- The toothed rim of a worm wheel; it must turn once for 15.5 turns of the worm.
- Datum: wheel axis and middle plane. The worm axis is 152.4 mm away.
- Worm: hardened steel, two right-hand starts, normal module 8, lead angle 14.5°, normal pressure angle 25°, 63.9 mm pitch diameter, 79 mm over the threads, 44 mm at the root.
- Hub: steel seat, 170.09 mm diameter and 56 mm long. Its flange has six 11 mm holes and two 10 mm pin holes on a 194 mm circle.
- Load: 865 N m in both directions, sliding at 4 m/s in oil, about 80 K warmer than at assembly.
- Backlash: about 0.25 mm.
- Quantity: 25 a year.

With two starts, 31 teeth give 15.5. The rim is CuSn12, a bronze that slides well on hard steel, turned from cast tube to 260 mm outside and 56 mm wide.

A hollow throat wraps the teeth round the worm, so each bears along a line. Tips clear the worm's root by 2 mm, and the tooth roots clear its threads by 2.5 mm. The flanks are eased by 0.05 mm toward both faces to draw oil in.

The 170 mm bore is shrunk on the hub with 0.09 mm interference. Bronze grows more than steel, and 80 K takes away about 0.08 mm of that. Two through holes therefore take pins that carry the torque, and six M10 threads hold the rim to the flange. At the middle, 25 mm of bronze lies under the roots, and at least 8 mm remains outside the pin holes.

Gashing and finishing the teeth on five axes saves a special hob.

CAD program (build123d, mm):

```python
"""Right-hand wheel."""

from math import atan, cos, hypot, pi, radians, sin, sqrt, tan
from build123d import *

INCH = 25.4
CENTRES = 6 * INCH
PITCH = {4: 0.7, 6: 1, 8: 1.25, 10: 1.5, 12: 1.75, 20: 2.5, 40: 1.5}
PIPE_1_8, PIPE_1_4, PIPE_3_4, PIPE_1 = 9.73, 13.16, 26.44, 33.25
PIPE_2 = 60.3
PITCH |= {PIPE_1_8: 0.907, PIPE_1_4: 1.337, PIPE_3_4: 1.814, PIPE_1: 2.309, PIPE_2: 2.209}
STARTS, TEETH, MODULE, LEAD_ANGLE, PRESSURE_ANGLE, BACKLASH = 2, 31, 8, 14.5, 25, 0.25
AXIAL_MODULE = MODULE / cos(radians(LEAD_ANGLE))
LEAD = STARTS * pi * AXIAL_MODULE
WHEEL_PD = TEETH * AXIAL_MODULE
WORM_PD = STARTS * MODULE / sin(radians(LEAD_ANGLE))
FLANK = atan(tan(radians(PRESSURE_ANGLE)) / cos(radians(LEAD_ANGLE)))  # in the worm's axial section
RIM_OD, RIM_BORE, RIM_W, RIM_CIRCLE = 260, 170, 56, 194
ROOT_R, CROWN = 2.4, 0.05  # the flanks are eased toward both faces, so that oil is drawn in
PIN_D = 10
RIM_PINS = [(-RIM_CIRCLE / 2, 0), (RIM_CIRCLE / 2, 0)]  # carry the torque when the warm bronze has lost its shrink
SCREWS = 6
SCREW_M = 10
SCREW_DEPTH = 21
CUT = Mode.SUBTRACT


def rims(part, *places):
    """The circular edges at these (diameter, z) places."""
    return [e for e in part.edges().filter_by(GeomType.CIRCLE) for d, z in places
            if abs(e.radius - d / 2) < 0.01 and (e.arc_center - Vector(0, 0, z)).length < 0.01]


def tapped(d, depth):
    Hole(d / 2, depth)
    Hole((d - PITCH[d]) / 2, depth + 3 * PITCH[d])


def screw_circle(d):
    return PolarLocations(d / 2, SCREWS, start_angle=90)


def groove_width(d):
    """Axial width of the worm's groove at a diameter."""
    return LEAD / STARTS / 2 + (d - WORM_PD) * tan(FLANK)


def thread_room(r):
    """Half the axial room for the worm's thread at its radius r, with backlash and a rounded tip clearance."""
    centre = WORM_PD / 2 + 1.25 * MODULE - ROOT_R
    straight = min(r, centre + ROOT_R * sin(FLANK))
    half = (LEAD / STARTS - groove_width(2 * straight) + BACKLASH) / 2
    return half if r == straight else half - ROOT_R * cos(FLANK) + sqrt(abs(ROOT_R ** 2 - (r - centre) ** 2))


def wheel_flank(z, side, hand):
    """One flank at height z, from root to tip: the edge of what the thread sweeps as the wheel rolls on it."""
    root, pitch_r = CENTRES - sqrt((WORM_PD / 2 + 1.25 * MODULE) ** 2 - z ** 2), WHEEL_PD / 2

    def swept(r, x):
        aside, rise = sqrt(abs(r ** 2 - x ** 2)), CENTRES - x
        across = thread_room(hypot(rise, z)) + side * hand * LEAD * atan(z / rise) / (2 * pi) + CROWN * (2 * z / RIM_W) ** 2
        return across / pitch_r + abs(atan(aside / x) - aside / pitch_r)

    radii = [root + (RIM_OD / 2 + 1.5 - root) * (k / 10) ** 2 for k in range(11)]
    angles = [side * max(swept(r, root + (r - root) * k / 200) for k in range(201)) for r in radii]
    return [(r * cos(a), r * sin(a)) for r, a in zip(radii, angles)]


def tooth_gap(hand):
    """Wraps round the worm, so that each tooth bears along a line."""
    with BuildPart() as gap:
        for z in [(RIM_W + 1) * k / 12 for k in range(-6, 7)]:
            left, right = wheel_flank(z, 1, hand), wheel_flank(z, -1, hand)
            with BuildSketch(Plane.XY.offset(z)):
                with BuildLine():
                    Spline(*left)
                    Spline(*right)
                    Line(left[0], right[0])
                    Line(left[-1], right[-1])
                make_face()
        loft()
    return gap.part


def make_rim_blank():
    with BuildPart() as blank:
        Cylinder(RIM_OD / 2, RIM_W)
        Hole(RIM_BORE / 2)
        chamfer(rims(blank, (RIM_OD, RIM_W / 2), (RIM_OD, -RIM_W / 2)), 4)
        chamfer(rims(blank, (RIM_BORE, RIM_W / 2), (RIM_BORE, -RIM_W / 2)), 1.5)
        Torus(CENTRES, WORM_PD / 2 - MODULE, mode=CUT)  # the throat
    return blank.part


hand = 1

blank, gap = make_rim_blank(), tooth_gap(hand)
with BuildPart() as rim:
    add(blank)
    with PolarLocations(0, TEETH):
        add(gap, mode=CUT)
    with Locations((0, 0, RIM_W / 2)), screw_circle(RIM_CIRCLE):
        tapped(SCREW_M, SCREW_DEPTH)
    with Locations(RIM_PINS):
        Hole(PIN_D / 2)  # through, so that the pins can be driven out

result = rim.part
```
